A rack shelf needs its outer cover, which also hangs it from the two front posts. Positions are from the middle of the shelf's front lower edge. The inner sheets end 220 mm to each side; the rear wall's outer face is 296 mm back and 108.5 mm high. The posts' faces lie 3 mm back, with holes 465.1 mm apart across the rack and at heights of 19.3, 63.8, 79.7, 92.4 and 108.2 mm. The rack opening is 450 mm wide. The shelf may fill it up to 130.4 mm, and 19 mm above and below the shelf are kept free for its air.

The loaded shelf weighs 20 kg, centred 150 mm behind the posts, and one person hangs it, empty, on a first screw whose head is under 12 mm. Cool air enters below 21 mm; 53 l/s of warm air collects above a plate at 112 mm and must get out. Plug-in units need the front clear up to 114 mm. Make 2,000 a year for a dry room.

Top, sides and ears are one blank of 1.5 mm DC01 steel, with no joint behind the ears. Tipping presses the ears' tops on the posts and pulls each lowest screw with up to 196 N x 150 / 94 / 2 = 156 N. At the bend, 9.5 mm away, a strip 29 mm high sees 136 MPa, near yield, so the ears need a load test.

Each ear's four slots of 10 x 7 mm and keyhole fit the posts' holes. The keyhole's 12 mm mouth lies 11 mm under its seat, so the first screw can hold the shelf while the others go in.

Warm air leaves by 1,584 square holes of 4.2 mm in the top, 27,900 mm2 or 1.9 m/s, and by windows in the rear flange and high in the sides. Low side windows add intake. The blank is turret punched, leaving webs of 1.6 mm, then bent and nickel plated. The front flange ends at 115 mm, clear of the units, and folds back to stiffen the edge.

CAD program (CadQuery, mm):

```python
"""Shell. Top, sides and rack ears in one blank."""

import cadquery as cq

WIDTH, HEIGHT, DEPTH = 443, 130, 296
T_SHELL = 1.5
SIDE = WIDTH / 2
INSIDE = SIDE - T_SHELL
BROW_Z, BROW_RETURN, EAVE_Z = 115, 6.5, 109  # lower edges of the top's front and rear flanges
EAR_X, EAR_TOP, RACK_FACE, RACK_HOLES, RACK_LIFT = 1.5, 113.5, 482.6, 465.1, 2.9  # EIA-310, 19 in; the floor lies RACK_LIFT over a U line
POST_HOLES = [44.45 * u + z - RACK_LIFT for u in range(3) for z in (6.35, 22.225, 38.1)]  # EIA-310, 3U
EAR_SLOT, EAR_SLOTS_Z = (10, 7), [POST_HOLES[k] for k in (1, 5, 6, 7)]
KEYHOLE_Z, KEYHOLE_DROP, KEYHOLE_D = POST_HOLES[4], 11, 12  # the shelf hangs on a first screw here while the others go in
WINDOW_W, WINDOW_H, WINDOW_PITCH, END_WINDOWS, SIDE_WINDOWS = 20.4, 12.5, 22.4, 19, 6
LOW_WINDOWS, HIGH_WINDOWS = (74, 8.8), (227.2, 117.7)  # middle of each row
SLITS, SLIT_Z, SLIT_W = ((8, 44), (68, 125), (151, 228), (252, 277)), 25, 2
MESH, MESH_PITCH, MESH_X, MESH_ROWS, MESH_FIELDS = 4.2, 5.8, 221, 24, ((-134, 27), (0, 12), (134, 27))


def prism(axis, outline, lo, hi):
    """An outline in the two other axes, drawn along x, y or z from lo to hi."""
    plane, origin = {"x": ("YZ", (lo, 0, 0)), "y": ("XZ", (0, hi, 0)), "z": ("XY", (0, 0, lo))}[axis]
    return cq.Workplane(plane, origin=origin).placeSketch(outline).extrude(hi - lo)


def strip(axis, corners, lo, hi, t):
    """Bent sheet: one face runs through the corners, and the metal lies on its left."""
    points = [cq.Vector(*c) for c in corners]
    runs = [(b - a).normalized() for a, b in zip(points, points[1:])]
    lefts = [cq.Vector(-d.y, d.x) for d in runs]
    miters = [(a + b) * (1 / (1 + a.dot(b))) for a, b in zip(lefts, lefts[1:])]
    others = [p + s * t for p, s in zip(points, [lefts[0], *miters, lefts[-1]])]
    section = cq.Sketch().polygon([*points, *others[::-1], points[0]])
    for p, q, a, b in zip(points[1:], others[1:], lefts, lefts[1:]):
        for corner, radius in zip((p, q) if a.cross(b).z > 0 else (q, p), (2 * t, t)):
            section = section.vertices(cq.selectors.NearestToPointSelector(corner.toTuple())).fillet(radius).reset()
    return prism(axis, section, lo, hi)


def slab(x0, x1, y0, y1, z0, z1):
    return (
        cq.Workplane("XY")
        .box(abs(x1 - x0), abs(y1 - y0), abs(z1 - z0))
        .translate(((x0 + x1) / 2, (y0 + y1) / 2, (z0 + z1) / 2))
    )


def row(middle, pitch, count):
    """Points of a level row about its middle."""
    return [(middle[0] + (k - (count - 1) / 2) * pitch, middle[1]) for k in range(count)]


def perforate(body, x, z, t, size, pitch, rows, fields):
    """Fields (y, columns) of square holes about x, in a sheet whose top lies at z."""
    holes = [
        ((i - (rows - 1) / 2) * pitch, y + (j - (columns - 1) / 2) * pitch)
        for y, columns in fields
        for i in range(rows)
        for j in range(columns)
    ]
    x0, x1 = x - rows * pitch / 2, x + rows * pitch / 2
    y0, y1 = fields[0][0] - fields[0][1] * pitch / 2, fields[-1][0] + fields[-1][1] * pitch / 2
    mesh = (
        cq.Workplane("XY", origin=(x, 0, z - t))
        .moveTo(0, (y0 + y1) / 2)
        .rect(x1 - x0, y1 - y0)
        .pushPoints(holes)
        .rect(size, size)
        .extrude(t)
    )
    return body.cut(slab(x0, x1, y0, y1, z - t, z)).union(mesh)


t = T_SHELL
wrap = INSIDE - 0.2
shell = (
    strip("x", [(SIDE, 0), (SIDE, HEIGHT), (-SIDE, HEIGHT), (-SIDE, 0)], EAR_X + 2 * t, DEPTH - 2 * t, t)
    .union(strip("y", [(DEPTH, EAVE_Z), (DEPTH, HEIGHT), (0, HEIGHT), (0, BROW_Z), (BROW_RETURN, BROW_Z)], 2 * t - wrap, wrap - 2 * t, t))
    .union(strip("z", [(12, wrap), (0, wrap), (0, -wrap), (12, -wrap)], BROW_Z + 2 * t, HEIGHT - 3 * t, t))
    .union(strip("z", [(DEPTH - 25, -wrap), (DEPTH, -wrap), (DEPTH, wrap), (DEPTH - 25, wrap)], EAVE_Z, HEIGHT - 5, t))
    .union(strip("z", [(EAR_X, RACK_FACE / 2), (EAR_X, INSIDE), (20, INSIDE)], 0, EAR_TOP, t))
    .union(strip("z", [(20, -INSIDE), (EAR_X, -INSIDE), (EAR_X, -RACK_FACE / 2)], 0, EAR_TOP, t))
)
for s in (-1, 1):
    shell = shell.union(slab(DEPTH - 2 * t, DEPTH, s * INSIDE, s * SIDE, 0, HEIGHT - 2 * t))
    shell = shell.cut(slab(EAR_X + 2 * t, BROW_RETURN + 1, s * (SIDE - 2 * t), s * SIDE, HEIGHT - 2 * t, HEIGHT))  # corner relief

# openings of one side
side = (
    cq.Workplane("XZ", origin=(0, SIDE, 0))
    .pushPoints(row(LOW_WINDOWS, WINDOW_PITCH, SIDE_WINDOWS) + row(HIGH_WINDOWS, WINDOW_PITCH, SIDE_WINDOWS))
    .rect(WINDOW_W, WINDOW_H)
    .extrude(t)
)
for x0, x1 in SLITS:
    side = side.moveTo((x0 + x1) / 2, SLIT_Z).rect(x1 - x0, SLIT_W).extrude(t)
side = (
    side.moveTo(SLITS[-1][1] - SLIT_W / 2, SLIT_Z + 1)
    .rect(SLIT_W, 2 * SLIT_W)
    .extrude(t)
    .pushPoints([(DEPTH - 2.8, 59), (DEPTH - 2.8, 95)])
    .circle(1)
    .extrude(t)
)
shell = shell.cut(side).cut(side.mirror("XZ"))

# rear windows
shell = shell.cut(
    cq.Workplane("YZ", origin=(DEPTH - t, 0, 0))
    .pushPoints(row((0, HIGH_WINDOWS[1]), WINDOW_PITCH, END_WINDOWS))
    .rect(WINDOW_W, WINDOW_H)
    .extrude(t)
)

# rack slots and keyholes
ears = (-RACK_HOLES / 2, RACK_HOLES / 2)
shell = shell.cut(
    cq.Workplane("YZ", origin=(EAR_X, 0, 0))
    .pushPoints([(y, z) for y in ears for z in EAR_SLOTS_Z])
    .slot2D(*EAR_SLOT)
    .extrude(t)
    .pushPoints([(y, KEYHOLE_Z - KEYHOLE_DROP / 2) for y in ears])
    .slot2D(KEYHOLE_DROP + EAR_SLOT[1], EAR_SLOT[1], 90)
    .extrude(t)
    .pushPoints([(y, KEYHOLE_Z - KEYHOLE_DROP) for y in ears])
    .circle(KEYHOLE_D / 2)
    .extrude(t)
)

shell = perforate(shell, MESH_X, HEIGHT, t, MESH, MESH_PITCH, MESH_ROWS, MESH_FIELDS)

result = shell
```
